Behind the gas lines of an exhausted cabinet, and behind the controls in the bay under it, a flat plate stands clear of the rear wall. Design the post that carries these plates.

- The rear wall is 2.5 mm steel sheet with a 10 mm hole at each post.
- The back of each plate lies 19.5 mm in front of the wall's inner face. Cables run in between.
- The plates are 8 and 6 mm thick. Each post takes one M8 x 16 screw from the front.
- Allow 120 kg for the heavier plate with all it carries, on six posts: 200 N downward on each.
- The cabinet is kept 37 Pa under the room, so no air may leak in at a post or its screw.
- Pipes run along the wall outside; nothing may stand proud there.
- Indoors, 5 to 40 C.
- Ten in each product, 2,000 a year.

An M8 thread would have only two turns in 2.5 mm sheet, so the thread goes into a post turned from 16 mm S235 bar, which welds to the steel wall.

The post is 19.5 mm long, as the plate's position asks. Behind it a pilot of 9.8 mm, 2.5 mm long, finds the hole in the wall and ends level with the outside. There it is welded shut and ground flush, so the pipes have a flat wall.

The thread is blind. An M8 x 16 screw reaches 8 mm in through the thick plate and 10 mm through the thin one; the thread is 12 mm deep, so the screw clamps before it bottoms. About 4 mm of solid steel is left behind the drill's point, and no air can pass.

200 N on a lever of 19.5 mm gives 3,900 N mm. If the pilot took that alone, it would see 42 MPa. The post is coated with the box, its thread plugged.

The model, in CadQuery:

```python
"""Standoff. Its pilot finds the place in the back, and is welded shut and ground flush from outside."""

import cadquery as cq

PITCH = {3: 0.5, 4: 0.7, 5: 0.8, 6: 1, 8: 1.25}  # coarse threads, ISO 261
EDGE = 0.3  # broken edge of a turned piece
DEPTH = 350
SHEET = 2.5  # thickness of the rear wall
SEAM = 0.2  # play of the pilot in its hole, closed by the weld
PANEL_Y, PANEL_T = 320, 8
STANDOFF_D, STANDOFF_THREAD, STANDOFF_PILOT = 16, 12, 10
STANDOFF_L = DEPTH - SHEET - PANEL_Y - PANEL_T


def drilled(d, depth):
    """The room that a drill leaves from z = 0 down, with its point."""
    return (
        cq.Workplane("XZ")
        .polyline([(0, 0), (d / 2, 0), (d / 2, -depth), (0, -depth - 0.3 * d)])
        .close()
        .revolve(360, (0, 0, 0), (0, 1, 0))
    )


def tapped(d, depth):
    hole = cq.Workplane("XY").circle(d / 2).extrude(-depth)
    return hole.union(drilled(d - PITCH[d], depth + 3 * PITCH[d]))


standoff = (
    cq.Workplane("XY", origin=(0, 0, -SHEET))
    .circle((STANDOFF_PILOT - SEAM) / 2)
    .extrude(SHEET)
    .faces(">Z")
    .workplane()
    .circle(STANDOFF_D / 2)
    .extrude(STANDOFF_L)
    .faces("<Z or >Z")
    .edges()
    .chamfer(EDGE)
    .cut(tapped(8, STANDOFF_THREAD).translate((0, 0, STANDOFF_L)))
)

result = standoff
```
